- Links axis 1 of a 6 kg robot arm to axis 2, which is square to it. 40 a year.
- Datum: axis 1, on the output face of reducer 1. Axis 2 lies 117 above and 75 aside.
- Reducer 1: output flange 147 across, twelve M5 screws on a circle of 132. It turns in a well of 161 whose rim is at -15.
- A cable tube's flange, 50 x 6, sits on that face; wires pass through its bore of 28 and on to axis 2.
- Reducer 2: a drum 126 across and 51.7 long, its input face 69 from the plane through axis 1. Output: hub of 80, eight M8 on a circle of 56.
- Opposite it: a ball bearing 60 x 78 x 10.
- The upper arm's fork is 138 wide inside.
- A buffer 18 across, at radius 89 and from -15 to -1, must stop axis 1 at 171 degrees each way. The head of its M10 screw, 16 across, stands on it up to 9.
- Gauge pins of 3.5 set the zeros: of axis 1 at radius 89, of axis 2 at radius 48 on the ball bearing's side.
- Close to axis 2, behind reducer 2's output: a wire bracket on two M4 screws 9 apart, and an earth lug on a third.
- Peak torques: 433 Nm on axis 1, 398 Nm on axis 2.

Two reducers at right angles and a way for wires between them call for a hollow body. At 40 a year I sand cast it in A356 with cores, harden it to T6, and mill only the seats.

A skirt of 158 closes round reducer 1 and runs in the well with about 1.5 mm to spare. Above it a hollow oval neck leads to a drum 136 long, which leaves 1 mm at each side of the fork. Inside the drum an 8 mm web takes reducer 2's output screws. The reducer's body has 0.5 mm all round, since the drum turns about it.

The neck's wall is 6 mm. Axis 2's peak bends it with 398,000 / 43,700 = 9 MPa, so casting sets the wall, not strength.

A lug on the skirt, 10 wide and 21 high, meets the buffer. At peak torque it takes 433 / 0.089 = 4.9 kN. With sharp corners at the skirt, where a casting cracks first, that would be about 140 MPa at its root, close to the casting's yield, about 165 MPa in T6. So its flanks run into the skirt in fillets of 4 mm, which clear the buffer by 1.5 mm. The stress is then highest 2 mm out from the skirt: 4,900 x 7.8 / 380 = about 100 MPa. As cast, with a yield of about 85, the lug would still bend, and even in T6 it is a stop for rare events only. Its top and underside keep plain corners: there the widened root carries about 60 MPa, and the underside passes only 2 mm above the well's rim.

The part in build123d (millimetres):

```python
"""Turret. Z is axis 1; the origin lies 218 below the brief's datum, the output face of reducer 1."""

import math
from collections import namedtuple
from functools import cache
from build123d import *

SHOULDER_RISE = 335
SHOULDER_OFFSET = 75
Cup = namedtuple("Cup", "flange flange_h body length nose hub gear pilot shaft grip pcd count screw out_pcd out_count out_screw")
CUP2 = Cup(126, 18, 126, 51.7, 4, 80, 98, 100, 12, (5, 19), 116, 10, 5, 56, 8, 8)  # diameter and length of a CSD-40-2UH, the type without a mounting flange
CUP3 = Cup(107, 14, 86, 42, 4, 62, 63, 68, 12, (5, 19), 96, 8, 5, 42, 6, 8)
Hollow = namedtuple("Hollow", "body body_h flange length gear shaft bore tail pcd count out_pcd out_count screw")
HOLLOW1 = Hollow(115, 26, 147, 48, 82, 45, 36, 30, 100, 16, 132, 12, 5)
BEARINGS = {"688": (8, 16, 5), "6001": (12, 28, 8), "6810": (50, 65, 7), "6812": (60, 78, 10)}
HOUSING = {size: big - (0.02 if big > 50 else 0.01) for size, (_, big, _) in BEARINGS.items()}  # M7 and N7 seats; sealed C3 bearings, set with retaining compound
LEAD = 0.5
BASE_TUBE_FLANGE = 50
SEAT1 = 170
STOP_R = 89
STOP_Z = 203
STOP_LUG = (10, 97, 226)
ZERO_PIN = 3.5
ZERO_R = 48
SKIRT, SKIRT_Z = 158, (187, 232)
SHOULDER_DRUM = 136
DRUM_HALF = 68
CHEEK_IN = 69
PITCH = {3: 0.5, 4: 0.7, 5: 0.8, 6: 1, 8: 1.25, 10: 1.5}
CLEAR = {3: 3.4, 4: 4.5, 5: 5.5, 6: 6.6, 8: 9, 10: 11}
HERE, FLIP, CUT = Location(), Rot(180, 0, 0), Mode.SUBTRACT


def face_at(origin, out, x):
    """A frame on a face, its Z pointing out of the metal."""
    return Location(Plane(origin, x_dir=x, z_dir=out))


def top(z):
    return Pos(0, 0, z)


def under(z):
    return Pos(0, 0, z) * FLIP


def front(y):
    """Looks toward -Y; its x, y are X, Z."""
    return face_at((0, y, 0), (0, -1, 0), (1, 0, 0))


def on(frame, spots, turn=HERE):
    return [frame * Pos(*spot) * turn for spot in spots]


def polar(r, angle):
    return r * math.cos(math.radians(angle)), r * math.sin(math.radians(angle))


def ring(count, pcd, phase=0):
    return [polar(pcd / 2, phase + 360 * k / count) for k in range(count)]


def outline(*points):
    """A polygon of (x, y) or (x, y, corner radius)."""
    area = sum(a[0] * b[1] - a[1] * b[0] for a, b in zip(points, points[1:] + points[:1]))
    with BuildSketch() as sketch:
        Polygon(*[tuple(p[:2]) for p in points[::1 if area > 0 else -1]], align=None)
        for x, y, r in (p for p in points if len(p) > 2 and p[2]):
            fillet(sketch.vertices().sort_by_distance((x, y, 0))[0], r)
    return sketch.sketch


def oblong(w, h, r=0, x=0, y=0):
    with BuildSketch() as sketch, Locations((x, y)):
        RectangleRounded(w, h, r) if r else Rectangle(w, h)
    return sketch.sketch


def disc(d, z0, z1, *places, mode=Mode.ADD):
    with Locations(*[place * top((z0 + z1) / 2) for place in places or [HERE]]):
        Cylinder(d / 2, abs(z1 - z0), mode=mode)


@cache
def spun(*profile):
    """The solid that a profile of (r, z) sweeps round Z."""
    with BuildPart() as part:
        revolve(Plane.XZ * outline(*profile), Axis.Z)
    return part.part


def sink(tool, places):
    with Locations(*places):
        add(tool, mode=CUT)


def holes(places, d, depth, counterbore=None):
    """Plain holes, with a counterbore (diameter, height) above the face that a head bears on."""
    r, h = (counterbore[0] / 2, counterbore[1]) if counterbore else (0, 0)
    sink(spun((0, -depth), (d / 2, -depth), (d / 2, 0), *([(r, 0), (r, h)] if counterbore else []), (0, h)), places)


def tapped(places, d, depth, through=False):
    """Threads at their major diameter; a blind one has its core hole and drill point below."""
    if through:
        return holes(places, d, depth)
    core, end = round(d - PITCH[d], 1) / 2, depth + 2 * PITCH[d]
    sink(spun((0, 0), (d / 2, 0), (d / 2, -depth), (core, -depth), (core, -end), (0, -end - core * math.tan(math.radians(20)))), places)


def bore(at, d, depth):
    """A seat with a lead-in."""
    sink(spun((0, 0), (d / 2 + LEAD, 0), (d / 2, -LEAD), (d / 2, -depth), (0, -depth)), [at])


SHOULDER_AT = Pos(SHOULDER_OFFSET, 0, SHOULDER_RISE) * Rot(-90, 0, 0)  # axis 2 in the turret
TIE_SCREWS = ((-6.5, -4.5), (-6.5, 4.5))


def drum(d):
    return spun((0, -DRUM_HALF), (d / 2 - 0.4, -DRUM_HALF), (d / 2 + 0.9, 0), (d / 2 - 0.4, DRUM_HALF), (0, DRUM_HALF))


def web_back(c):
    """The face of a drum's web that the output screws bear on."""
    return CHEEK_IN - c.length - 8


TURRET_WEB = under(web_back(CUP2)) * Rot(0, 0, -35)  # its y points away from the neck
DRUM_TIES, TURRET_EARTH = {CUP2: TURRET_WEB * Pos(8, 0), CUP3: under(web_back(CUP3)) * Rot(0, 0, 90)}, TURRET_WEB * Pos(-11, -7)


def drum_rooms(d, c):
    """As cast: the cable side, and the reducer's chamber."""
    r, z = d / 2 - 6.5, web_back(c)
    return (spun((0, -DRUM_HALF - 4), (34, -DRUM_HALF - 4), (34, -55), (r, -55, 5), (r, z - 1.6, 5), (0, z - 1.6)),
            spun((0, z + 10), (r, z + 10, 4), (r, DRUM_HALF + 4), (0, DRUM_HALF + 4)))


def drum_seats(at, c):
    bore(at * top(DRUM_HALF), c.flange + 1, c.flange_h + 1 if c.body < c.flange else c.length - c.nose)
    bore(at * top(web_back(c) + 10), c.hub, 2)
    bore(at * under(-DRUM_HALF), HOUSING["6812"], 11)
    disc(73, -DRUM_HALF, -50, at, mode=CUT)
    disc(c.out_pcd + 15, web_back(c) - 3, web_back(c), at, mode=CUT)
    holes(on(at * under(web_back(c)), ring(c.out_count, c.out_pcd)), CLEAR[8], 8)
    tapped(on(at * DRUM_TIES[c], TIE_SCREWS), 4, 8, True)
    holes([at * under(-DRUM_HALF) * Pos(ZERO_R, 0)], ZERO_PIN, 6)


def turret_neck(wall):
    with BuildPart() as part:
        for z, x0, x1, half in ((227, -25, 72, 52), (262, -6, 92, 53), (312, 20, 126, 56)):
            with BuildSketch(Plane.XY.offset(z)), Locations(((x0 + x1) / 2, 0)):
                Ellipse((x1 - x0) / 2 - wall * 1.15, half - wall)
        loft()
    return part.part


def stop_lug():
    """Drafted from the parting at y = 0; its flanks run into the skirt in fillets of 4, where the buffer bends it most."""
    (width, reach, high), r = STOP_LUG, SKIRT / 2
    root = r - 3
    half = lambda side: [(r - 1.2, side * (width / 2 + 8)), (r, side * width / 2, 4), (reach + 1, side * width / 2)]
    with BuildPart() as part:
        extrude(front(0) * oblong(reach - root, high - STOP_Z - 2, 0, (reach + root) / 2, (high + STOP_Z + 2) / 2), width / 2 + 9, both=True, taper=2)
        extrude(top(STOP_Z) * outline(*half(-1), *half(1)[::-1]), high - STOP_Z + 2, dir=Vector(0, 0, 1), mode=Mode.INTERSECT)
    return part.part


@cache
def turret_skin():
    with BuildPart() as part:
        add(spun((0, SKIRT_Z[0]), (SKIRT / 2, SKIRT_Z[0]), (SKIRT / 2, SKIRT_Z[1], 5), (10, SKIRT_Z[1] + 3), (0, SKIRT_Z[1] + 3)))
        add(turret_neck(0))
        add(stop_lug())
        add(SHOULDER_AT * drum(SHOULDER_DRUM))
    return part.part


@cache
def turret_room():
    with BuildPart() as part:
        add(turret_neck(6))
        disc(SHOULDER_DRUM, web_back(CUP2) - 1.6, DRUM_HALF, SHOULDER_AT, mode=CUT)
        add([SHOULDER_AT * room for room in drum_rooms(SHOULDER_DRUM, CUP2)])
        disc(HOLLOW1.flange - 5, SKIRT_Z[0] - 4, SEAT1 + HOLLOW1.length - 2)
        disc(31, SKIRT_Z[0], 228)
    return part.part


seat = SEAT1 + HOLLOW1.length
with BuildPart() as part:
    add(turret_skin())
    add(turret_room(), mode=CUT)
    drum_seats(SHOULDER_AT, CUP2)
    tapped([SHOULDER_AT * TURRET_EARTH], 4, 8, True)
    bore(under(SKIRT_Z[0]), HOLLOW1.flange, seat - SKIRT_Z[0])
    bore(under(seat), BASE_TUBE_FLANGE, 6)
    tapped(on(under(seat), ring(HOLLOW1.out_count, HOLLOW1.out_pcd)), 5, 9.3)
    holes([Pos(STOP_R, 0, STOP_LUG[2] + 1)], ZERO_PIN, STOP_LUG[2] - STOP_Z)

result = part.part
```
